Please design the link between the shoulder and elbow joints of a 5 kg robot arm. Measure from the shoulder axis; the elbow axis is parallel to it at 415 mm.

The shoulder casting ends in a flat face at 85 mm, 134 mm across. It has a centring bore of 99 mm, 6 mm deep, and ten M4 threads on a 114 mm circle, the first at 18 degrees. A 3 mm dowel stands 5 mm proud on that circle at 0 degrees.

The elbow casting's face is at 340 mm, 111 mm across. Its bore is 87 mm, 6 mm deep, with ten M3 threads on a 98 mm circle and the same dowel, also at 0 degrees.

Both joints are closed units, so fixings must be reached from outside. A finished cable harness with its plugs runs through the middle. The peak bending moment is 204 Nm. The link is in plain view, indoors, next to people. We need 600 a year.

The link must be light, stiff in every direction and open inside, so I make it a round tube. At 600 a year a gravity die with a sand core gives tube and both flanges in one A356 piece, treated to T6. Only the ends and holes are machined.

The outside tapers from 99 to 87 mm, and the wall goes from 5 mm to 4. At the thin end the section modulus is about 20,900 mm³, so even the full 204 Nm gives only 10 MPa.

Spigots 5 mm long, with 0.1 mm of play, enter the 6 mm deep bores, so the flange faces seat first. Ten countersunk screws at each end sit in pockets outside the tube wall, where a short key reaches them. They grip 6 mm of metal at the shoulder and 4.5 mm at the elbow. A 3.1 mm hole at each end takes the dowel and sets the angle. Each mouth has a 1 mm chamfer for a pipe centre, which supports the tube while its ends are turned.

The part in CadQuery (millimetres):

```python
"""Upper arm."""

import math
import cadquery as cq

UPPER_ARM = 415  # shoulder axis to elbow axis
WIDE_SLIP = 0.1
LEAD = 0.5  # lead-in chamfer
CLEAR = {3: 3.4, 4: 4.5}
SUNK_HOLE = {3: 6.8, 4: 9}
DOWEL_HOLE = 3.1
DOWEL_SEAT = 5
SHORT_DOWEL = 10
SPIGOT = 5  # length of the centring spigots on tubes and nose rings
LINK_SCREWS = 10


class End:
    """The flared end of a link tube, and the branch that it is screwed to."""

    def __init__(self, reach, flange, rim, cone, tube, circle, screw, grip):
        self.reach = reach  # of the joint face from the axis
        self.flange = flange
        self.rim = rim
        self.cone = cone
        self.tube = tube
        self.circle = circle
        self.screw = screw
        self.grip = grip


SHOULDER_END = End(reach=85, flange=134, rim=4, cone=13, tube=99, circle=114, screw=4, grip=6)
ELBOW_END = End(reach=75, flange=111, rim=4, cone=11, tube=87, circle=98, screw=3, grip=4.5)
TUBE_WALL = 4.5
TUBE_BLEND = 3
CENTRE_SEAT = 1  # chamfer in each mouth of a link tube, for a pipe centre


def outline(*corners):
    """Corners (diameter, z) or (diameter, z, chamfer) of a turned section, as points (radius, z)."""
    plain, points = [(c[0] / 2, c[1]) for c in corners], []
    for k, (corner, here) in enumerate(zip(corners, plain)):
        if len(corner) == 2:
            points.append(here)
            continue
        for other in (plain[k - 1], plain[(k + 1) % len(plain)]):
            share = corner[2] / math.dist(here, other)
            points.append(tuple(a + (b - a) * share for a, b in zip(here, other)))
    return points


def turn(*corners):
    return cq.Workplane("XZ").polyline(outline(*corners)).close().revolve(360, (0, 0, 0), (0, 1, 0))


def link_end(e):
    """Corners of one flared end, from the bore outward; z counts from that end's joint axis."""
    tip = e.reach - SPIGOT
    return [
        (e.tube - 2 * TUBE_WALL, tip, CENTRE_SEAT),
        (e.tube - WIDE_SLIP, tip, LEAD),
        (e.tube - WIDE_SLIP, e.reach),
        (e.flange, e.reach),
        (e.flange, e.reach + e.rim),
        (e.tube, e.reach + e.rim + e.cone),
    ]


def screw_cutter(e):
    d, sunk, depth = CLEAR[e.screw], SUNK_HOLE[e.screw], e.grip + 1
    top = e.rim + e.cone - e.grip
    return turn((0, top), (sunk, top), (sunk, 0), (d, (d - sunk) / 2), (d, -depth), (0, -depth - 0.18 * d)).val()


def dowel_cutter():
    d, depth = DOWEL_HOLE, SHORT_DOWEL - DOWEL_SEAT + 0.5
    return turn((0, 0.2), (d, 0.2), (d, -depth), (0, -depth - 0.18 * d)).val()


def facing(z, direction):
    return cq.Workplane(cq.Plane(origin=(0, 0, z), xDir=(1, 0, 0), normal=(0, 0, direction)))


def link_body(length, near, far):
    corners = link_end(near) + [(d, length - z, *edge) for d, z, *edge in reversed(link_end(far))]
    return (
        turn(*corners)
        .edges("%CIRCLE")
        .filter(lambda e: near.reach + 1 < e.Center().z < length - far.reach - 1)
        .fillet(TUBE_BLEND)
    )


def link(length, near, far):
    part = link_body(length, near, far)
    for e, face, inward in ((near, near.reach, 1), (far, length - far.reach, -1)):
        screw, dowel = screw_cutter(e), dowel_cutter()

        # flange screws
        screws = (
            facing(face + inward * e.grip, inward)
            .polarArray(e.circle / 2, 180 / LINK_SCREWS, 360, LINK_SCREWS)
            .eachpoint(lambda loc: screw.moved(loc), True)
        )
        # dowel
        dowels = (
            facing(face, -inward)
            .pushPoints([(e.circle / 2, 0)])
            .eachpoint(lambda loc: dowel.moved(loc), True)
        )
        part = part.cut(screws).cut(dowels)
    return part


result = link(UPPER_ARM, SHOULDER_END, ELBOW_END)
```
